Two side plates hold a small camera in the nose of a quadcopter, between an upper and a lower body plate.

Measure from the camera's pivot, x aft and y up.
- Body plates: inner faces at y = ±17.5 mm, each 2.5 mm thick. Each has a 3 mm hole at x = 10.5, centred 2 mm outboard of the camera's side.
- Camera: 19 mm wide and under 10 g, with an M2 thread in each side at the pivot and another 5.5 mm from it, straight below when the camera is tilted 17.5° up.
- The camera tilts from level to at least 30° up, is clamped by hand tools and must not pass its end positions.
- Nothing may stand out of the body plates.
- Knocks on landing, outdoor temperatures.
- 4,000 a year; one part number for left and right is preferred.

One moulding fits both sides if it is symmetrical about its own mid-plane, so all its features run straight through or lie centred in the 4 mm thickness. PA6-GF30 is stiff enough to clamp against.

The plate fills the 35 mm between the body plates. A 2.8 mm peg at each end enters the 3 mm holes by 2.3 mm, less than the plate's 2.5, so closing the body holds the part there without screws. Both pegs lie on one axis, about which a single plate could still turn; the camera, clamped between the two plates, prevents that.

A 2.2 mm hole takes the M2 pivot screw, which clamps the tilt. The second screw runs in an arc slot of 5.5 mm radius. The slot's centre line spans 33°, and the screw's play adds about 2°, so the ends stop the camera at 0 and 35°. There is a matching slot above the pivot, and one more hole 3.6 mm to either side of it.

The part in build123d (millimetres):

```python
"""Camera plate. x runs aft and y up from the pivot; the same piece serves both sides."""

from build123d import *

BAY_H = 35  # between the plates
CAMERA_Y = -113.5  # this and PEG_Y count aft along the aircraft; their difference is the pegs' x
CAMERA_TILT_MAX = 35
CHEEK_T = 4
CHEEK_EDGE = [(-2, BAY_H / 2, 2), (-7.5, 4, 20), (-7.5, -6, 20), (-3.5, -BAY_H / 2, 2), (2.5, -BAY_H / 2, 0), (2.5, -14.5, 1), (6.5, -14.5, 1), (6.5, -BAY_H / 2, 0),
              (15, -BAY_H / 2, 1.5), (15, BAY_H / 2, 1.5)]
CHEEK_HOLE = 2.2
CHEEK_HOLE_PITCH = 3.6
STOP_R = 5.5
PEG_Y = -103
PEG_D = 2.8
PEG_L = 2.3


def rounded(corners):
    """A flat outline through corners (x, y, radius), anticlockwise."""
    with BuildSketch() as outline:
        Polygon(*[corner[:2] for corner in corners], align=None)
        for x, y, radius in corners:
            if radius:
                fillet(outline.vertices().sort_by_distance((x, y, 0))[0], radius)
    return outline.sketch


with BuildPart() as cheek:
    with BuildSketch():
        add(rounded(CHEEK_EDGE))
        with GridLocations(CHEEK_HOLE_PITCH, 1, 3, 1):
            Circle(CHEEK_HOLE / 2, mode=Mode.SUBTRACT)
        for middle in (90, 270):  # the stop screw runs in the lower slot
            with BuildLine(mode=Mode.PRIVATE):
                arc = CenterArc((0, 0), STOP_R, middle - CAMERA_TILT_MAX / 2 + 1, CAMERA_TILT_MAX - 2)
            SlotArc(arc, CHEEK_HOLE, mode=Mode.SUBTRACT)
    extrude(amount=CHEEK_T / 2, both=True)
    with Locations((PEG_Y - CAMERA_Y, 0, 0)):
        Cylinder(PEG_D / 2, BAY_H + 2 * PEG_L, rotation=(90, 0, 0))
    ends = cheek.faces().sort_by(Axis.Y)
    chamfer(ends[0].edges() + ends[-1].edges(), 0.4)

result = cheek.part
```
